A blower manifold has flat-faced M30 × 1.5 ports, 15 mm deep, and a rubber suction cup has to hang from each. This part joins them and lets the air through a passage at least 19 mm wide. A bonded washer seals the port: 38 mm outside, 2 mm thick before it is tightened, with a rubber lip of 27.5 mm inside that should keep it on the part. The cup's flat top is 37 mm across; its bore is 27 mm for the first 3.5 mm and 33 mm for the next 1.3 mm. It pulls with up to 100 N, is changed by hand without glue, and shortens from 43 mm by up to 23 mm. The part may weigh 75 g and stand 37 mm above the cup; 5,000 a year.

With 23 cm³ of metal, brass would weigh about 196 g, far over the 75 g allowed; aluminium gives 62 g. I turn it from 6061-T6 bar in two set-ups and anodise it.

The bore is 22 mm right through, for a free flow of air, and still leaves 2.9 mm of wall in the relief under the thread. That relief is 27.8 mm across and 2.5 mm long, so the washer's lip drops in and stays. The body is 42 mm across, with spanner flats at 38 mm, and so backs the washer all round.

The cup's neck is held in a groove of 28.4 mm, 5% over its bore and 0.3 mm shorter than the neck. The bead below it is 34.4 mm across, a step of 3 mm that keeps a loaded neck from rolling off. From there a cone runs to 26.5 mm, just under the free bore, so the cup starts on by itself. The spigot is 10 mm long and stays 10 mm off the work when the cup is fully closed.

The model, in FreeCAD:

```python
"""Adapter 46."""

import FreeCAD as App
import Part
from FreeCAD import Vector
from math import radians, tan


class Neck:
    def __init__(self, bore, length, bead_bore, bead_length, roof, stretch, tip, spigot):
        self.bore, self.length = bore, length
        self.bead_bore, self.bead_length = bead_bore, bead_length
        self.roof, self.stretch = roof, stretch
        self.tip, self.spigot = tip, spigot


NECKS = {
    15: Neck(6.7, 2, 8.5, 2.7, None, 0.5, 6.5, 4.5),
    20: Neck(8, 2, 10, 1.5, 1.8, 0.6, 7.5, 5),
    30: Neck(14, 2.5, 17.5, 1.3, 1.4, 0.8, 13.5, 7),
    40: Neck(21, 3.5, 27, 1.3, 1.8, 1.2, 20.5, 10),
    46: Neck(27, 3.5, 33, 1.3, 1.8, 1.4, 26.5, 10),
}
NECK_SQUEEZE = 0.3  # the groove is this much shorter than the neck (9 to 15%), which seals on both faces
BEAD_LAND = 1
BEAD_R = 0.4


class Adapter:
    def __init__(self, thread, pitch, length, relief_d, relief, body, flats, height, edge, bore):
        self.thread, self.pitch, self.length = thread, pitch, length
        self.relief_d, self.relief = relief_d, relief
        self.body, self.flats, self.height = body, flats, height
        self.edge, self.bore = edge, bore


ADAPTERS = {
    15: Adapter(10, 1, 10, 8.5, 2, 16, 14, 8, 0.3, 5),
    20: Adapter(12, 1, 20.5, 10.5, 4, 15, 14, 3, 0.3, 4),
    30: Adapter(16, 1.5, 13, 13.8, 2.5, 24, 21, 10.5, 0.4, 11),
    40: Adapter(14, 1, 25.5, 12.5, 5, 34, 30, 3, 0.5, 4),
    46: Adapter(30, 1.5, 12.5, 27.8, 2.5, 42, 38, 16.5, 0.5, 22),
}
BULKHEAD = (20, 40)
THREAD_LEAD = 0.65  # chamfer at a thread's start, in pitches
EDGE_BREAK, ROOT_R = 0.2, 0.4
INLETS = {40: (18.5, 7)}  # diameter and depth of the drilled hollow in a wide spigot
SOCKET_D, SOCKET_DEPTH, SOCKET_LEAD = 6.2, 15, 0.8
CARTRIDGE_BORE, CARTRIDGE_DEPTH = 8.8, 6  # H7 and free of anodising; it leaves 0.95 under the root of the M12 thread
SEAL_BORE, SEAL_ROOM = 8.4, 2.2  # the tube squeezes the O-ring radially by 20%, and it fills two thirds of this room
BORE_LEAD, LEAD_ANGLE = 0.4, 20
DRILL_POINT = 118
GUIDE_DEPTH = 6.7
SEAL_DEPTH = GUIDE_DEPTH + SEAL_ROOM
LEAD_SLOPE = tan(radians(LEAD_ANGLE))


def drill_point(diameter):
    return diameter / 2 / tan(radians(DRILL_POINT / 2))


def fitting_bore():
    """Radius and depth of each corner of a stem's bore: cartridge seat, O-ring seat and the mouth of the tube's socket."""
    seat, seal, socket = CARTRIDGE_BORE / 2, SEAL_BORE / 2, SOCKET_D / 2
    return [(seat + BORE_LEAD * LEAD_SLOPE, 0), (seat, BORE_LEAD), (seat, CARTRIDGE_DEPTH),
            (seal, CARTRIDGE_DEPTH + (seat - seal) / LEAD_SLOPE), (seal, SEAL_DEPTH),
            (socket + SOCKET_LEAD * LEAD_SLOPE, SEAL_DEPTH), (socket, SEAL_DEPTH + SOCKET_LEAD)]


def air_way(size):
    """Half section of an adapter's bore, from the port down to the spigot's tip."""
    a, tip = ADAPTERS[size], -NECKS[size].spigot
    end, r = a.height + a.length, a.bore / 2
    if size in BULKHEAD:
        port = [*fitting_bore(), (SOCKET_D / 2, SOCKET_DEPTH), (r, SOCKET_DEPTH + drill_point(SOCKET_D - a.bore))]
    else:
        port = [(r + EDGE_BREAK, 0), (r, EDGE_BREAK)]
    mouth, hollow = INLETS.get(size, (a.bore, 0))
    inlet = [(mouth / 2 + EDGE_BREAK, 0), (mouth / 2, EDGE_BREAK)]
    if hollow:
        inlet += [(mouth / 2, hollow), (r, hollow + drill_point(mouth - a.bore))]
    return [(x, end - depth) for x, depth in port] + [(x, tip + depth) for x, depth in reversed(inlet)]


def turned(points):
    """Solid of revolution about Z from the (radius, z) corners of its half section."""
    corners = [Vector(x, 0, z) for x, z in points]
    face = Part.Face(Part.makePolygon(corners + corners[:1]))
    return face.revolve(Vector(0, 0, 0), Vector(0, 0, 1), 360)


def circles(shape, radius):
    return [e for e in shape.Edges if isinstance(e.Curve, Part.Circle) and abs(e.Curve.Radius - radius) < 1e-4]


size = 46

a, n = ADAPTERS[size], NECKS[size]
end, lead = a.height + a.length, THREAD_LEAD * a.pitch
groove, bead = (n.bore + n.stretch) / 2, (n.bead_bore + n.stretch) / 2
run_out = a.height + a.relief

# body or flange
body = turned([(0, 0), (a.body / 2 - EDGE_BREAK, 0), (a.body / 2, EDGE_BREAK),
               (a.body / 2, a.height - a.edge), (a.body / 2 - a.edge, a.height), (0, a.height)])

# two spanner flats
body = body.common(Part.makeBox(2 * a.body, a.flats, a.height, Vector(-a.body, -a.flats / 2, 0)))

# thread and its relief
thread = turned([(0, a.height), (a.relief_d / 2, a.height), (a.relief_d / 2, run_out - (a.thread - a.relief_d) / 2),
                 (a.thread / 2, run_out), (a.thread / 2, end - lead), (a.thread / 2 - lead, end), (0, end)])
part = body.fuse(thread).removeSplitter()
root = [e for e in circles(part, a.relief_d / 2) if abs(e.Curve.Center.z - a.height) < 1e-4]
part = part.makeFillet(ROOT_R, root)

# groove, rounded bead and lead-in cone
spigot = turned([(0, -n.spigot), (n.tip / 2, -n.spigot), (bead, -n.length - BEAD_LAND), (bead, NECK_SQUEEZE - n.length),
                 (groove, NECK_SQUEEZE - n.length), (groove, 0), (0, 0)])
spigot = spigot.makeFillet(BEAD_R, circles(spigot, bead))
part = part.fuse(spigot).removeSplitter()

result = part.cut(turned([(0, end), (0, -n.spigot), *reversed(air_way(size))]))
Part.show(result)
```
